- Turns with a field rover's wheel and brings the chain's drive to it.
- Datum: the wheel's middle plane; distances count outward along the axle.
- Wheel hub: from -44 to 52 mm, bore 20, with a 6.2 mm cross hole at -28 for an M6 bolt.
- Two pillow blocks, bore 20, at 78 and 164 mm. The outer one's ring ends at 180.
- Sprocket: bore 20, keyway for a 6 x 6 x 22 key, 28 mm long, outer face at 208.
- Loads: 736 N upward at the tyre, and up to 515 N sideways at the ground, 162 mm below the axle.
- Torque 25 N m, 45 N m at a start, in both directions.
- Mud and water; wheels are changed in the field.
- 12 a year.

Every neighbour has a 20 mm bore, so a plain bar of that size slides through all of them and needs no steps. What remains is whether it is strong enough. The wheel overhangs the first bearing by 78 mm: 736 x 0.078 = 57 N m, and the side force adds 515 x 0.162 = 83. Together they give 141 N m on 785 mm³, or 179 MPa. Mild steel would leave little in hand, so I take C45.

Bright bar arrives to size. Only the ends are turned, to a length of 252 mm with 0.5 mm chamfers; zinc plating keeps rust off.

The keyseat is 6 wide, 3.5 deep and 22 long, with its middle 14 mm from the outer end, halfway along the sprocket. At the other end a 6.2 mm cross hole takes the wheel's bolt. At 45 N m each of its two shear planes carries 2250 N, about 112 MPa in an M6 thread. One bolt out, and the wheel slides off.

CAD program (FreeCAD, mm):

```python
"""Axle, along z. Its wheel end is z = 0, at -44 mm from the wheel's middle plane, and +z runs outward."""

import FreeCAD as App
import Part
from FreeCAD import Vector

LEAD_IN = 0.5
DRIVE_SHAFT_D, DRIVE_SHAFT_L = 20, 42  # diameter and length of the gearbox shaft at the chain's other end; the axle has the same diameter
DRIVE_KEY = 6
DRIVE_KEY_L = 22
DRIVE_KEY_DEEP = 3.5
HUB = (-44, 52)
WHEEL_BOLT_X = -28
AXLE_D = DRIVE_SHAFT_D
SPROCKET_L = 28
DRIVE_X = 166
AXLE_X = (HUB[0], DRIVE_X + DRIVE_SHAFT_L)

AXLE = AXLE_X[1] - AXLE_X[0]
AXLE_KEY_Z = AXLE - SPROCKET_L / 2
WHEEL_PIN = 6.2

axle = Part.makeCylinder(AXLE_D / 2, AXLE)
axle = axle.makeChamfer(LEAD_IN, [e for e in axle.Edges if isinstance(e.Curve, Part.Circle)])

x = AXLE_D / 2 - DRIVE_KEY_DEEP
r = DRIVE_KEY / 2
low = AXLE_KEY_Z - DRIVE_KEY_L / 2 + r
high = AXLE_KEY_Z + DRIVE_KEY_L / 2 - r
slot = Part.Wire([
    Part.LineSegment(Vector(x, r, low), Vector(x, r, high)).toShape(),
    Part.Arc(Vector(x, r, high), Vector(x, 0, high + r), Vector(x, -r, high)).toShape(),
    Part.LineSegment(Vector(x, -r, high), Vector(x, -r, low)).toShape(),
    Part.Arc(Vector(x, -r, low), Vector(x, 0, low - r), Vector(x, r, low)).toShape(),
])
axle = axle.cut(Part.Face(slot).extrude(Vector(DRIVE_KEY, 0, 0)))

pin_hole = Part.makeCylinder(
    WHEEL_PIN / 2, 2 * AXLE_D, Vector(AXLE_D, 0, WHEEL_BOLT_X - AXLE_X[0]), Vector(-1, 0, 0)
)
axle = axle.cut(pin_hole)

result = axle
Part.show(result)
```
